Two battery leads in a drone must be held so that a tug on the plug doesn't reach their solder joints. They lie in a nylon saddle, and this part closes it from above. Taking the midpoint between the leads' axes as datum, the leads are 6 mm thick in soft silicone and run along y at x = ±7. The saddle is 7 mm long in y; its top is at z = 0, and it is 6.5 mm deep, with a pilot hole in the middle for a 2.2 × 9.5 tapping screw. The point must not come out below.

Sleeves on each side leave 22.9 mm between them, and a metal plate lies 8.5 mm above. The leads carry 60 A for minutes on end, in air up to 40 °C. The run is 400 a year.

At 400 a year a part this small isn't worth a mould, so it is printed in PA12 powder, which is tough and insulates.

The screw sets the thickness. With 9.5 mm of length and 6.5 mm of saddle, a cap 3 mm thick under the head would bring the point just to the saddle's underside. That would leave nothing for the screw's own tolerance of ±0.8 mm: the longest would come out 0.8 mm below. So the cap is 4 mm thick under the head. A 10.3 mm screw then stops 0.2 mm short of the underside, and an 8.7 mm one still has 4.7 mm in the saddle. The hole is 2.5 mm, so the screw pulls the cap down without biting in it.

Each lead lies under a half-round arch of 5.6 mm bore, which squeezes the 6 mm silicone by 0.4 to grip it. The arches are 1.4 mm thick. That makes the cap 22.4 mm wide, and it drops between the sleeves with 0.25 mm on each side. It is as long as the saddle, 7 mm.

CAD program (FreeCAD, mm):

```python
"""Saddle cap."""

import FreeCAD as App
import Part
from FreeCAD import Vector

TAPPING_CLEAR = 2.5
BATTERY_LEAD_D = 6
SADDLE_LEAD_X = 7
SADDLE_W = 7
SADDLE_GRIP = 0.4
SADDLE_CAP_T, SADDLE_ARCH = 4, 1.4  # under the head, so that the longest screw, 10.3, ends inside the saddle


def lead_grooves(d):
    """Round both leads, whose axes lie at z = 0."""
    grooves = [
        Part.makeCylinder(d / 2, SADDLE_W, Vector(x, 0, -SADDLE_W / 2))
        for x in (-SADDLE_LEAD_X, SADDLE_LEAD_X)
    ]
    return Part.makeCompound(grooves).rotated(Vector(0, 0, 0), Vector(1, 0, 0), 90)


size = 4 * SADDLE_LEAD_X
upper = Part.makeBox(size, size, size, Vector(-size / 2, -size / 2, 0))
arches = lead_grooves(BATTERY_LEAD_D - SADDLE_GRIP + 2 * SADDLE_ARCH).common(upper)

cap = Part.makeBox(2 * SADDLE_LEAD_X, SADDLE_W, SADDLE_CAP_T, Vector(-SADDLE_LEAD_X, -SADDLE_W / 2, 0))
cap = cap.fuse(arches).removeSplitter()
cap = cap.cut(lead_grooves(BATTERY_LEAD_D - SADDLE_GRIP))
cap = cap.cut(Part.makeCylinder(TAPPING_CLEAR / 2, SADDLE_CAP_T + 2, Vector(0, 0, -1)))

result = cap.removeSplitter()
Part.show(result)
```
